Inside each drone battery a block of lithium pouch cells must sit firmly without hard contact. Please design the cushion for its edges.

The block is 55.2 mm thick, 142 mm long and 76 mm high, and weighs 1.2 kg. Three faces need support: top and bottom (55.2 × 142 mm) and rear (55.2 × 76 mm). The case walls taper, so the gap at each face runs from about 3.7 to 4.5 mm.

The worst load is a 3 g landing, 35 N on one face. The cushion must keep its pressure as the cells age, and must not feed a fire. With three faces a pack and two packs an aircraft, we need 120,000 places filled a year; one part number would be welcome.

The gap varies by almost a millimetre, so the cushion has to be soft enough to follow it and thick enough to stay under pressure at the wide end. Firm, flame-retardant foam does both, and a flat pad can be die-cut from sheet without a mould.

At 6 mm free thickness it is squeezed by a quarter where the gap is 4.5 mm, and by a little over a third at 3.7 mm.

The rear face is the smallest, so it sets the size: 52 × 70 mm fits within 55.2 × 76 mm. The same pad sits on the long top and bottom faces, which gives one part number. The landing adds 35 N / (52 × 70 mm²), about 10 kPa. Corners of 3 mm radius are less apt to peel than sharp ones. They don't help the pad into the case: at 6 mm it stands about 1.5 mm proud of the 4.5 mm gap at the mouth. A thin, smooth strip must hold each pad down while the block goes in, and then be drawn straight out. About 14 mm of the pad's 52 mm still stands out of the case, so a second strip must hold that part down while the case's lid goes on, with its tail hanging out at the seam, and be drawn out before the seam closes.

The part in CadQuery (millimetres):

```python
"""Edge pad."""

import cadquery as cq

EDGE_PAD = (52, 70, 6)

result = (
    cq.Workplane("XY")
    .box(*EDGE_PAD, centered=(True, True, False))
    .edges("|Z")
    .fillet(3)
)
```
